A toy drone holds its height with a tiny air-pressure sensor on its circuit board. Propeller draughts and light upset the reading, so a soft open-cell cover lies over the sensor. This part surrounds the sensor and carries that cover.

- The sensor and its solder take up 2.7 × 2.3 mm and stand at most 1.2 mm above the board.
- The cover is a flat pad, 6 × 5.6 mm, glued on top. It must not touch the sensor.
- Free area on the board: 8 × 8 mm, centred on the sensor.
- It must put no force on the sensor and carries only the pad's weight.
- Indoor use; placed by hand.
- Quantity: 200,000 a year.

A moulded frame would need its own tool, while the only load here is a scrap of foam. I cut the collar from foam strip with a die and glue it down.

The outline is 6 × 5.6 mm, the same as the pad's, so both come from one strip and line up by their edges. The window is 3.6 × 3.2 mm, which leaves 0.45 mm round the sensor on each side. That makes the border (6 − 3.6)/2 = 1.2 mm wide all round, enough to handle and to take glue.

A window of 3 × 2.6 mm would be too tight to keep all force off the sensor. Its rounded corners would leave only 0.5 − √(0.35² + 0.35²) = 0.005 mm at the sensor's corners, and foam placed by hand can easily sit 0.3 mm off, twice the 0.15 mm it would leave at the sides. The larger window leaves 0.5 − √(0.05² + 0.05²) = 0.43 mm at the corners, so a collar that sits 0.3 mm off still clears the sensor by 0.13 mm.

At 1.5 mm thick, the collar holds the pad 0.3 mm above the tallest sensor. Corners of 0.5 mm radius, inside and out, keep the foam from tearing as it leaves the die.

The part in build123d (millimetres):

```python
"""Sensor collar. Stands round the pressure sensor and carries the pad."""

from build123d import *

FOAM_SIZE, FOAM_WINDOW, FOAM_T, FOAM_CORNER = (6, 5.6), (3.6, 3.2), 1.5, 0.5  # the window clears the sensor even when placed 0.3 off

with BuildPart() as collar:
    with BuildSketch():
        RectangleRounded(*FOAM_SIZE, FOAM_CORNER)
        RectangleRounded(*FOAM_WINDOW, FOAM_CORNER, mode=Mode.SUBTRACT)
    extrude(amount=FOAM_T)

result = collar.part
```
